In a small robot arm, a harness 18 mm thick rises through the hollow waist drive and twists by up to 170° each way, and this part must keep it off the shaft that spins round it at about 3,000 rpm. Taking the underside of the fixed deck as zero, the deck has a 33.2 mm hole, 10 mm deep, with two M3 threads on a 42 mm circle; the spinning bore is 36 mm in diameter from 11 to 88.5 mm above zero, and screw heads turn with it up to 91.5 mm. Other screw heads leave a circle of 75 mm free under the deck, the part goes in from below, and 300 are needed a year.

The harness needs a smooth, still wall between itself and a fast shaft, so this is a flanged tube in acetal, which is slippery and kind to cable jackets. It is turned, since 300 a year do not justify a mould.

- The tube is 33 mm outside. That leaves 1.5 mm all round in the 36 mm spinning bore.
- With a 2 mm wall the bore is 29 mm, which gives an 18 mm harness room to twist.
- It stands 94 mm above the deck's underside, 2.5 mm past the turning screw heads, so no line can lean on them.
- The flange, 50 mm across and 3 mm thick, seats under the deck. Two 3.4 mm holes on the 42 mm circle take its screws. The sleeve therefore comes out downward, without opening the drive.
- Small chamfers at the outer ends ease it into the deck's hole.

CAD program (FreeCAD, mm):

```python
"""Waist sleeve, upright as fitted. z = 0 is the flange's lower face; the deck's underside lies at z = 3."""

import math
import FreeCAD as App
import Part
from FreeCAD import Vector

LEAD_IN = 0.5
SLEEVE_D, SLEEVE_BOLTS = 33, 42
CLEAR = {2.5: 2.9, 3: 3.4, 4: 4.5, 5: 5.5, 6: 6.6, 8: 9, 10: 11}


def polar(r, angle):
    return r * math.cos(math.radians(angle)), r * math.sin(math.radians(angle))


def ring(d, count, start=0):
    """Points on a bolt circle."""
    return [polar(d / 2, start + 360 * k / count) for k in range(count)]


def spun(profile):
    """A solid of revolution about Z, from (radius, height)."""
    points = [Vector(r, 0, z) for r, z in profile]
    section = Part.Face(Part.makePolygon(points + points[:1]))
    return section.revolve(Vector(0, 0, 0), Vector(0, 0, 1), 360)


flange_r = (SLEEVE_BOLTS + 8) / 2
outer_r = SLEEVE_D / 2
bore_r = (SLEEVE_D - 4) / 2

# each outer corner has a lead-in
WAIST_SLEEVE = [
    (bore_r + LEAD_IN, 0),
    (flange_r - LEAD_IN, 0),
    (flange_r, LEAD_IN),
    (flange_r, 3 - LEAD_IN),
    (flange_r - LEAD_IN, 3),
    (outer_r, 3),
    (outer_r, 97 - LEAD_IN),
    (outer_r - LEAD_IN, 97),
    (bore_r + LEAD_IN, 97),
    (bore_r, 97 - LEAD_IN),
    (bore_r, LEAD_IN),
]
WAIST_SLEEVE_HOLES = [
    Part.makeCylinder(CLEAR[3] / 2, 3, Vector(x, y, 0))
    for x, y in ring(SLEEVE_BOLTS, 2, 90)
]

piece = spun(WAIST_SLEEVE)
for hole in WAIST_SLEEVE_HOLES:
    piece = piece.cut(hole)

result = piece
Part.show(result)
```
